It carries the upper half of a laser turret round a fixed shaft. Heights count from the lower bearing's underside.

- Bearings 20 x 37 x 9 at 0 and 25 mm, with a 1 mm spring washer under the upper one; lip seal 25 x 37 x 5 from -5.5 mm. A fixed flange ends at -7 mm.
- It turns in a well of 66.7 mm radius, with a stop lug up to 26 mm and a rim up to 38 mm.
- The yoke seats at 43 mm with a 134 mm bore and four M4 screws at (±50.5, ±29). Outside 63.5 mm radius a 3 mm foam ring is pressed to 2.
- A motor shaft at (0, 39) reaches down to 36 mm. Seven M3 posts and an M8 vent stand around it.
- A 5 mm stop pin at 59 mm radius takes 234 N.
- Upper bearing load 1,500 N; 200 a year.

The part is a hub, a web and a raised ring, which suits a sand casting in A356 at this volume. The bearing seats, rim and faces are then turned, and the holes drilled.

The web lies between 28 and 34 mm: 2 mm above the lug and 2 mm below the motor's shaft. The yoke seats 9 mm higher, so the middle is dished and the ring around it stands up. That leaves 15 mm of metal under the M4 screws for holes 9.5 mm deep.

The hub is 46 mm across, 4.5 mm of wall round the bearings, and ends 1 mm over the fixed flange. The lower seat is 36.98 mm, a press fit. The upper one is 37.02 mm, so that bearing can slide on its spring washer. A 2 mm rebate at the rim holds the foam, and the rim itself, 0.06 mm under 134, centres the yoke.

CAD program (build123d, mm):

```python
"""Turntable. The lower bearing's underside, from which the brief counts heights, lies at z = 61."""

from build123d import *

SIDES = (-1, 1)
CAST_FILLET, LEAD_IN = 3, 0.5
PRESS, SLIP = 0.02, 0.02  # how much a seat is under a pressed pin or outer ring (N7), and over a floating one
BLIND_M4 = 9.5
PAN_BEARING = (20, 37, 9)
PAN_BEARING_Z = (61, 86)
WAVE_H = 1
HUB_D, HUB_Z, WEB_Z, WEB_TOP, DISH_R = 46, 55, 89, 95, (51, 53)
TABLE_D, TABLE_TOP, TABLE_PILOT = 134, 104, 4
REBATE_R = 63.5
REBATE_DEEP = 2
TABLE_SCREWS = [(a * 50.5, b * 29) for a in SIDES for b in SIDES]  # from above
PAN_PIN_AT = (0, -59)
PIN_D = 5
VENT_AT = (-36, -20)
PAN_POSTS = [(side * 25.5, y) for side in SIDES for y in (28, 39)]
PAN_MAGNET_R = 19.5
CLIP_POST_AT = (-30, -9.5)
SKIRT_STEP = TABLE_TOP - TABLE_PILOT
HALL_HOLES = [(side * 7.5, -8.5) for side in SIDES]
PAN_HALL_POSTS = [(x, y - PAN_MAGNET_R) for x, y in HALL_HOLES]


def half_section(points, rounds=()):
    """A closed outline of (radius, height) points, to be revolved about z. rounds: (point, radius) for the corners that are rounded."""
    with BuildSketch(Plane.XZ) as outline:
        with BuildLine():
            Polyline(*points, close=True)
        make_face()
        for corner, radius in rounds:
            fillet(outline.vertices().sort_by_distance((*corner, 0))[0], radius)
    return outline.sketch


def turntable_outline():
    """(radius, z) from the hub's end along the underside to the rim, and back over the top and through the hub."""
    hub, seat, rim = HUB_D / 2, PAN_BEARING[1] / 2, TABLE_D / 2 - 0.03
    lower, upper, rebate = PAN_BEARING_Z[0] + PAN_BEARING[2], PAN_BEARING_Z[1] - WAVE_H, TABLE_TOP - REBATE_DEEP
    return {
        "underside": [(hub, HUB_Z), (hub, WEB_Z), (rim - 2, WEB_Z), (rim - 2, SKIRT_STEP)],
        "rim": [(rim, SKIRT_STEP), (rim, rebate - 0.3), (rim - 0.3, rebate), (REBATE_R, rebate), (REBATE_R, TABLE_TOP)],
        "dish": [(DISH_R[1], TABLE_TOP), (DISH_R[0], WEB_TOP), (seat + LEAD_IN, WEB_TOP)],
        "upper seat": [(seat + SLIP / 2, WEB_TOP - LEAD_IN), (seat + SLIP / 2, upper), (seat - 2, upper), (seat - 2, lower)],
        "lower seat": [(seat - PRESS / 2, lower), (seat - PRESS / 2, HUB_Z + LEAD_IN), (seat + LEAD_IN, HUB_Z)]}


with BuildPart() as table:
    revolve(half_section([corner for run in turntable_outline().values() for corner in run], [((HUB_D / 2, WEB_Z), CAST_FILLET)]), Axis.Z)
    with Locations(*[(x, y, TABLE_TOP) for x, y in TABLE_SCREWS]):  # M4
        Hole(2, BLIND_M4)
    with Locations(PAN_PIN_AT):
        Hole((PIN_D - PRESS) / 2)
    with Locations(*PAN_POSTS, *PAN_HALL_POSTS, CLIP_POST_AT):  # M3
        Hole(1.5)
    with Locations(VENT_AT):  # M8
        Hole(4)

result = table.part
```
